- Joins the upper and lower hull skins of a small drone behind their seam, along the left leading edge. Both are glued to it.
- Datum: aircraft axes, x forward, y left, z up, in mm.
- Seam (y: x, z): 164: 498, −41; 180: 481, −36; 260: 417, −12; 300: 393, −2; 340: 370, 0; 372: 352, 0.
- The nose is round. At 8 mm behind the seam the skins' insides stand above/below it by 18/9 (y = 164), 12/7.5 (260) and 9/6 (372).
- A similar strip ends at y = 164. A rib fills y = 366 to 372 behind x = 346. The hull ends at y = 372.
- Air load: about 0.1 N per mm of seam. Spray, sun, sea landings.
- Glue line: 0.14 mm.
- 20 a year.

Two thin skins that meet edge to edge have almost no glue area, so the strip fills the nose behind them and gives each a land. It reaches 7.8 mm back from the seam. At 0.1 N/mm the glue sees about 0.01 MPa, which leaves the margin for knocks and water.

The seam bends in plan and climbs 41 mm, and the section changes all along. Sawn or milled stock would need shaping on every face. Printed in nylon powder, the strip comes out to shape without a tool, which suits 20 a year.

Its faces follow the insides of the skins, 0.14 mm short for the glue. Height is limited to 10 mm either side of the seam, so at the deep inner end it doesn't fill the whole nose. At the outer end its back is cut away to clear the rib, and the strip closes the hull ahead of it.

The model, in CadQuery:

```python
"""Left nose strip."""

import math
import cadquery as cq

BOND = 0.14  # glue line
THRUST_Z = -53
BODY_Y = 372
BODY_ROWS = [(0, 712, -276, THRUST_Z, 121, 3, 7, 98, 6, 26),
             (40, 684, -272, THRUST_Z, 116, 3, 7, 96, 6, 24),
             (80, 618, -246, THRUST_Z, 107, 3.3, 4, 85, 6, 14),
             (125, 545, -214, THRUST_Z, 105, 3.6, 2.6, 53, 5, 5),
             (180, 478, -170, -36, 78, 4, 2.1, 36, 4, 2.4),
             (260, 416, -100, -12, 47, 4, 2, 30, 4, 2),
             (300, 393, -62, 0, 35, 4, 2, 29, 4, 2),
             (340, 370, -24, 0, 33, 4, 2, 21, 4, 2),
             (400, 337, -1, 0, 30, 4, 2, 19, 4, 2)]
BODY_EASE, BODY_STEP = 40, 15.5
THICK_PLY = 6
NOSE_STRIP = (7.8, 10)
NOSE_SPLIT = 164


def eased(rows, at, ease):
    """The values at a station, on straight lines between the rows whose corners are rounded over ease."""
    k = min(max(sum(row[0] <= at for row in rows), 1), len(rows) - 1)
    slopes = [[(q - p) / (b[0] - a[0]) for p, q in zip(a[1:], b[1:])] for a, b in zip(rows, rows[1:])]
    values = [v + s * (at - rows[k - 1][0]) for v, s in zip(rows[k - 1][1:], slopes[k - 1])]
    for row, before, after in zip(rows[1:], slopes, slopes[1:]):
        near = max(1 - abs(at - row[0]) / ease, 0)
        values = [v + (a - b) * ease * near**3 / 6 for v, b, a in zip(values, before, after)]
    return values


def stations(first, last, step):
    count = max(round(abs(last - first) / step), 1)
    return [first + (last - first) * k / count for k in range(count + 1)]


def body_line(y):
    return eased([(-row[0], *row[1:]) for row in BODY_ROWS[:0:-1]] + BODY_ROWS, y, BODY_EASE)


def height(line, side, x, y):
    """The inside of a skin over a point of the plan; side is 1 above the parting and -1 below."""
    nose, tail, parting, *halves = line(y)
    depth, blunt, full = halves[:3] if side > 0 else halves[3:]
    part = min(max((nose - x) / (nose - tail), 0), 1)
    return parting + side * (BOND / 2 + depth * math.sqrt(1 - (1 - part) ** blunt) * (1 - part**full))


def profile(line, side, y, lift=0.0, count=24):
    """Points from nose to tail at one station, lifted off the inside of the skin square to it."""

    def spot(u, at):
        nose, tail = line(at)[:2]
        x = nose + (tail - nose) * (1 - math.cos(0.86 * math.pi * u)) / (1 - math.cos(0.86 * math.pi))
        return cq.Vector(x, at, height(line, side, x, at))

    def outside(u):
        along = spot(min(u + 1e-3, 1), y) - spot(max(u - 1e-3, 0), y)
        across = spot(u, y + 1) - spot(u, y - 1)
        normal = along.cross(across).normalized() * -side
        flat = cq.Vector(normal.x, 0, normal.z)
        return spot(u, y) + flat * (lift / flat.Length**2)

    points = [outside(u) for u in stations(0, 1, 1 / count)]
    points[0] = cq.Vector(points[0].x, y, spot(0, y).z)
    return points


def curve(points):
    return cq.Edge.makeSpline(points, parameters=list(range(len(points))))


def envelope(line, lift, span):
    """All that lies between the upper and the lower skin, out to lift beyond their inside."""
    sections = []
    for y in span:
        upper, lower = profile(line, 1, y, lift)[:-1], profile(line, -1, y, lift)[:-1]
        sections.append(cq.Wire.assembleEdges([
            curve(upper),
            cq.Edge.makeLine(upper[-1], lower[-1]),
            curve(lower[::-1]),
            cq.Edge.makeLine(lower[0], upper[0]),
        ]))
    return cq.Workplane(obj=cq.Solid.makeLoft(sections))


BODY_SPAN = tuple(stations(-BODY_Y, BODY_Y, BODY_STEP))


def nose_strip(first, last, deep, high):
    """Fills the open piece with the inside of the leading edge, between two stations."""
    sections = []
    for y in stations(first, last, 8):
        nose, _, parting, *_ = body_line(y)
        middle = (nose + (3 - deep) / 2, y, parting)
        sections.append(cq.Workplane("XZ", origin=middle).rect(deep + 3, 2 * high).val())
    band = cq.Workplane(obj=cq.Solid.makeLoft(sections))
    return band.intersect(envelope(body_line, -BOND, BODY_SPAN))


def make_nose_strip():
    """Its outer end closes the hull ahead of the body rib."""
    rib = (
        cq.Workplane("XY")
        .box(BODY_RIB[1][0] + BOND, THICK_PLY + BOND, 60, centered=False)
        .translate((0, BODY_Y - THICK_PLY - BOND, -30))
    )
    return nose_strip(NOSE_SPLIT, BODY_Y - 0.2, *NOSE_STRIP).cut(rib)


def chord_ends(line, y, nose=5, tail=26):
    return (line(y)[1] + tail, y), (line(y)[0] - nose, y)


BODY_RIB = chord_ends(body_line, BODY_Y - THICK_PLY / 2, 8)

result = make_nose_strip()
```
